Under the rotating table of a robot's arm hangs a gear that turns it. Design that gear; 30 a year.

Heights are measured down from the table's underside.
- The table has a recess 120 mm in diameter and 2 mm deep. Six M8 screws on a 96 mm circle come down through it and reach 13 mm past its floor.
- The steel pinion has module 2 and 23 teeth, 98 mm from the table's axis, at 15.5 to 42.5 mm. Its washer and screw head stand 11 mm above its teeth.
- A plastic encoder pinion with the same teeth and centre distance lies opposite, at 25 to 39 mm.
- The fixed deck begins at 45 mm.
- A slip ring rotor, 68 mm in diameter, passes up the middle.

The table turns 190° each way at 12°/s. The drive's clutch slips at 400 Nm on the table. The space is greased and kept dry.

The centre distance fixes the count: 2 × 98 / 2 − 23 = 75 teeth, on a 150 mm pitch circle. At 400 Nm the teeth carry 400 / 0.075 = 5.3 kN. With a 24 mm face that is about 255 MPa at the root, so I use 42CrMo4, turned, hobbed and hardened, then blackened.

The teeth lie 17 to 41 mm below the table. There they cover the encoder pinion fully, stay within the steel pinion's width and clear the deck by 4 mm.

A boss of 119.95 mm carries them up into the table's recess, which centres the gear. The boss is narrower than the teeth, so the steel pinion's teeth, which reach 1.5 mm higher than the gear's, pass beside it. It also gives the six M8 threads 8 mm of wall on either side.

The 72 mm bore clears the rotor by 2 mm all round.

The model, in CadQuery:

```python
"""Turret gear. z points up from the arm's shoulder axis, which lies 48 mm above the table's underside (TABLE_LOW)."""

import math
import cadquery as cq

SHOULDER_Z = 505
CH = 0.5  # lead-in chamfer
RUN = 0.05  # running clearance, taken off the shaft
PITCH = {3: 0.5, 4: 0.7, 5: 0.8, 6: 1, 8: 1.25, 10: 1.5}
DECK_TOP = 412
RING_H = 48
RING_SEAT = 1.5
RING_Z = DECK_TOP - RING_SEAT
TURRET_MODULE = 2
TURRET_TEETH = 75
TABLE_LOW = RING_Z + RING_H - RING_SEAT - SHOULDER_Z
TABLE_STEP = -39


def polar(r, angle):
    return r * math.cos(math.radians(angle)), r * math.sin(math.radians(angle))


def teeth(module, count, z0, z1, backlash=0.1):
    """A 20 degree involute spur gear, with a tooth on +x."""
    pitch, pressure = module * count / 2, math.radians(20)
    base, tip, root = pitch * math.cos(pressure), pitch + module, pitch - 1.25 * module
    involute = lambda a: math.tan(a) - a
    half = lambda r: math.degrees((math.pi * module / 2 - backlash) / (2 * pitch) + involute(pressure) - involute(math.acos(min(base / r, 1))))
    profile = cq.Workplane("XY", origin=(0, 0, z0)).moveTo(*polar(root, -half(root)))
    for k in range(count):
        mid = k * 360 / count
        if k:
            profile = profile.lineTo(*polar(root, mid - half(root)))
        profile = (
            profile.threePointArc(polar(pitch, mid - half(pitch)), polar(tip, mid - half(tip)))
            .threePointArc(polar(tip, mid), polar(tip, mid + half(tip)))
            .threePointArc(polar(pitch, mid + half(pitch)), polar(root, mid + half(root)))
        )
    return profile.close().extrude(z1 - z0)


SCREW_D = 8
SCREW_LENGTH = 20
SCREW_GRIP = TABLE_STEP - TABLE_LOW - 2  # the thickness that the screws clamp
TURRET_GEAR_Z = (TABLE_LOW - 41, TABLE_LOW - 17)

shaft = (
    cq.Workplane("XY", origin=(0, 0, TURRET_GEAR_Z[1]))
    .circle((120 - RUN) / 2)
    .extrude(TABLE_LOW + 2 - TURRET_GEAR_Z[1])
    .faces(">Z")
    .edges()
    .chamfer(CH)
)

gear = teeth(TURRET_MODULE, TURRET_TEETH, *TURRET_GEAR_Z).union(shaft)

# A bore with a lead-in at the underside
gear = (
    gear.faces(">Z")
    .workplane(origin=(0, 0, 0))
    .hole(72)
    .faces("<Z")
    .edges(cq.selectors.NearestToPointSelector((0, 0, TURRET_GEAR_Z[0])))
    .chamfer(CH)
)

# Tapped holes, drilled three and a half pitches past the screws' tips
gear = (
    gear.faces(">Z")
    .workplane(origin=(0, 0, 0))
    .polarArray(96 / 2, 0, 360, 6)
    .hole(SCREW_D, SCREW_LENGTH - SCREW_GRIP + 3.5 * PITCH[SCREW_D])
)

result = gear
```
